Squeezed by the fingers with at most 30 N, this part frees a valve lever from a notched plate, and otherwise locks it against up to 0.86 kN sideways. From the stem's axis and the plate's underside: the plate is 8 mm thick with a rim at radius 46; its notches are 5.2 mm wide there, with a floor at radius 41 that slopes out below 5 mm height to 44.5 at 1 mm. The lever offers a channel 18 mm wide, narrowed by two cheeks 63 mm out to 16.7 mm at 27 mm height, a pin of 4 mm (4.4 before fitting) 82 mm out and 37.5 up, a cross wall 50.5 mm out with a slot narrowing upward from 10.7 mm, and a spring 9 mm across, 101 mm out, that pushes down with 30 N from a seat 59 mm high and is 31.5 long when latched; a 6 mm padlock shackle under the lever's lower edge, which is 41.5 mm up at 117 mm out, must block the squeeze. 10,000 a year.

The shape is all curves and small features, so it is die cast in aluminium A380. A trough, open above with 2.5 mm walls, draws from a two-part die; pivot and eye are drilled.

The nose is 4.2 mm wide, and its heel follows the notch's sloping floor. A squeeze of 18 degrees carries the heel from radius 41 to about 53, and the whole nose clears the rim by over 2 mm. A horn above it sinks into the notch while a padlock's slack is taken up.

Over the nose, a post about 10 mm wide fits the lever's slot and passes the side load on. At 0.86 kN the nose bends at about 70 MPa.

The pivot hole is 4.5 mm, free on the pin at its largest. A peg in the trough centres the spring. Beside it stands a 4 mm blade with a 7 mm eye for the shackle, and the tail has finger scallops.

CAD program (CadQuery, mm):

```python
"""Trigger."""

from math import radians, tan

import cadquery as cq

FLANGE_D = 90
DRAFT = 2
PLATE_D, PLATE_T = 92, 8
NOTCH_FLOOR = 41
WALL = 3
LEVER_W, LEVER_L = 26, 186
GRIP_TOP = 62
PIVOT = (82, 37.5)
FORK_X = 50.5
TRIGGER_W, TRIGGER_WALL, TRIGGER_R = 13.4, 2.5, 2
PIVOT_HOLE = 4.5  # clears the ISO 8750 coiled pin at its largest free size, 4.4
NOSE_W, NOSE_HEEL, NOSE_ROOT = 4.2, 6, (1.5, 17)  # the tooth that lies in a notch: width, and heights at its heel and root
HORN = (39, 12.5)  # its tip, over the plate: it sinks into the notch while a padlock's slack is taken up
POST_L, POST_W, POST_TOP = 6, 10.5, 19  # passes the nose's load into the lever's fork
EYE, EYE_D, EYE_R, EYE_T = (117, 36.5), 7, 7.5, 4
TRIGGER_FLAT = 25  # height of the level part of its underside
TRIGGER_UNDER = [(47.2, 0.5, 3), (63, 0, 4), (79.5, TRIGGER_FLAT, 4), (126, TRIGGER_FLAT, 14), (139, 14.5, 9), (152, 18.5, 14), (166, 8.5, 14), (173.5, 6.5, 3)]
TRIGGER_FRONT, TRIGGER_CHEEK, TRIGGER_NECK, TRIGGER_TIP = (46.8, 11, 3), (57.5, 27, 5), (125, 32.5, 10), (179, 18, 3)
TRIGGER_BACK = [TRIGGER_TIP, TRIGGER_NECK, (113, 32.5, 3), (107, 39.5, 4), (79, 46, 10), TRIGGER_CHEEK, (55, 12, 3), TRIGGER_FRONT]
SPRING_X = 101
PEG_D, PEG_H = 5.6, 3
SPRING_FOOT = TRIGGER_FLAT + TRIGGER_WALL
LEAN = tan(radians(DRAFT))
RIM = PLATE_D / 2


def outline(corners):
    """A closed wire from corners (u, v) or (u, v, radius)."""
    points = [cq.Vector(c[0], c[1], 0) for c in corners]
    face = cq.Face.makeFromWires(cq.Wire.makePolygon(points, close=True))
    for u, v, radius in (c for c in corners if len(c) == 3):
        corner = min(face.Vertices(), key=lambda p: (p.Center() - cq.Vector(u, v, 0)).Length)
        face = face.fillet2D(radius, [corner])
    return face.outerWire()


def both_sides(corners):
    """The corners and their mirror images across u = 0."""
    return corners + [(-c[0], *c[1:]) for c in reversed(corners) if c[0]]


def extrude_side(side, half):
    """A side outline, extruded to both sides of the middle plane."""
    return cq.Workplane("XZ", origin=(0, half, 0)).placeSketch(cq.Sketch().face(side)).extrude(2 * half)


def trim(part, origin, normal):
    """The part without what lies beyond a plane."""
    return part.cut(cq.Workplane(cq.Plane(origin, normal=normal)).rect(LEVER_L, LEVER_L).extrude(LEVER_W))


def floor_at(z):
    """The radius of a notch's drafted floor at a height."""
    return NOTCH_FLOOR + (PLATE_T - z) * LEAN


def make_wedge(side, width):
    """A side outline, so wide at the plate's upper edge; it narrows inward and downward by the draft."""
    wedge = extrude_side(outline(side), width)
    for way in (1, -1):
        wedge = trim(wedge, (RIM, way * width / 2, PLATE_T), (-LEAN, way, -LEAN))
    return wedge


def flank_edges(part):
    """The edges between the drafted faces that look along y and the others."""
    flanks = [e for f in part.faces().vals() if abs(f.normalAt().y) > 0.9 for e in f.Edges()]
    return part.newObject([e for e in flanks if sum(e.isSame(other) for other in flanks) == 1])


def trigger_half(z):
    """Half the trigger's width at a height; it widens upward by the draft."""
    return TRIGGER_W / 2 + z * LEAN


def post_half(z):
    """Half the width of the trigger's post at a height."""
    return POST_W / 2 - z * LEAN


def make_trigger_shape(side, wall=0):
    """A side outline, as wide as the trigger less its walls."""
    section = both_sides([(trigger_half(z) - wall, z) for z in (-1, 2 * GRIP_TOP)])
    shape = extrude_side(side, LEVER_W).intersect(
        cq.Workplane("YZ").polyline(section).close().extrude(2 * LEVER_L)
    )
    return flank_edges(shape).fillet(TRIGGER_R / (2 if wall else 1))


def make_trough():
    """The hollow in the trigger's back."""
    ends = [(b[0] + (b[0] - a[0]) * (GRIP_TOP - b[1]) / (b[1] - a[1]), GRIP_TOP, WALL + 1) for a, b in ((TRIGGER_UNDER[-1], TRIGGER_TIP), (TRIGGER_UNDER[0], TRIGGER_FRONT))]
    side = outline([(x, z, max(r, WALL + 1)) for x, z, r in TRIGGER_UNDER] + ends)
    return make_trigger_shape(side.offset2D(-TRIGGER_WALL, "arc")[0], TRIGGER_WALL)


def make_eye():
    """The blade that takes a padlock, standing in the trough."""
    low, top = SPRING_FOOT - 1, EYE[1] + EYE_R
    lean = (top - low) * LEAN
    side = outline(both_sides([(EYE_R + lean, low), (EYE_R, top, EYE_R - 0.5)]))
    section = both_sides([(EYE_T / 2, low), (EYE_T / 2 - lean, top + 1)])
    return (
        extrude_side(side, EYE_T)
        .translate((EYE[0], 0, 0))
        .intersect(cq.Workplane("YZ").polyline(section).close().extrude(LEVER_L))
    )


def make_nose():
    """The tooth, drafted both ways from a parting that rises to its horn; its heel rests on the notch's floor."""
    (x, z), (foot, top), knee = HORN, NOSE_ROOT, PLATE_T + 1
    half = NOSE_W / 2 + (x - RIM + z - PLATE_T) * LEAN
    nose = make_wedge([(FORK_X, foot), (FLANGE_D / 2, foot, 1), (floor_at(NOSE_HEEL), NOSE_HEEL, 1), (floor_at(knee), knee, 1),
                       (x, z - 0.5, 1), (x + 0.1, z + 2, 1), (FORK_X, top)], NOSE_W)
    for way in (1, -1):
        nose = trim(nose, (x, way * half, z), (0, way, LEAN))
    return flank_edges(nose).fillet(0.6)


def make_post():
    """The post at the nose's root."""
    low = NOSE_ROOT[0] + 1
    return (
        cq.Workplane("XY", origin=(FORK_X, 0, low))
        .placeSketch(cq.Sketch().rect(POST_L, 2 * post_half(low)).vertices().fillet(1.5))
        .extrude(POST_TOP - low, taper=DRAFT)
        .faces(">Z")
        .edges()
        .fillet(0.8)
    )


def edges_within(low, high):
    """A selector of the edges that lie wholly in a box."""
    return cq.selectors.BoxSelector(low, high, boundingbox=True)


def make_trigger_casting():
    """The trigger as it leaves the die, parted along its upper edge."""
    trigger = (
        make_trigger_shape(outline(TRIGGER_UNDER + TRIGGER_BACK))
        .cut(make_trough())
        .union(make_post())
        .union(make_nose())
    )
    # Root of the nose, on the trigger's front and the post
    y = NOSE_W / 2 + 0.5
    trigger = trigger.edges(edges_within((FORK_X - 4.5, -y, 1), (FORK_X - 1.5, y, POST_TOP - 1))).fillet(0.5)

    # Foot of the eye
    x, y = EYE_R + 1.5, EYE_T / 2 + 1
    trigger = (
        trigger.union(make_eye())
        .edges(edges_within((EYE[0] - x, -y, SPRING_FOOT - 1), (EYE[0] + x, y, SPRING_FOOT + 1)))
        .fillet(0.6)
    )

    # Peg for the spring
    peg = cq.Solid.makeCone(PEG_D / 2 + 0.1, PEG_D / 2 - 0.3, PEG_H + 1, pnt=cq.Vector(SPRING_X, 0, SPRING_FOOT - 1))
    r = PEG_D / 2 + 0.4
    return (
        trigger.union(cq.Workplane(obj=peg))
        .edges(edges_within((SPRING_X - r, -r, SPRING_FOOT - 1), (SPRING_X + r, r, SPRING_FOOT + 1)))
        .fillet(0.5)
    )


trigger = make_trigger_casting()
for at, d in ((PIVOT, PIVOT_HOLE), (EYE, EYE_D)):
    trigger = trigger.cut(
        cq.Workplane("XZ", origin=(0, LEVER_W, 0)).pushPoints([at]).circle(d / 2).extrude(2 * LEVER_W)
    )

result = trigger
```
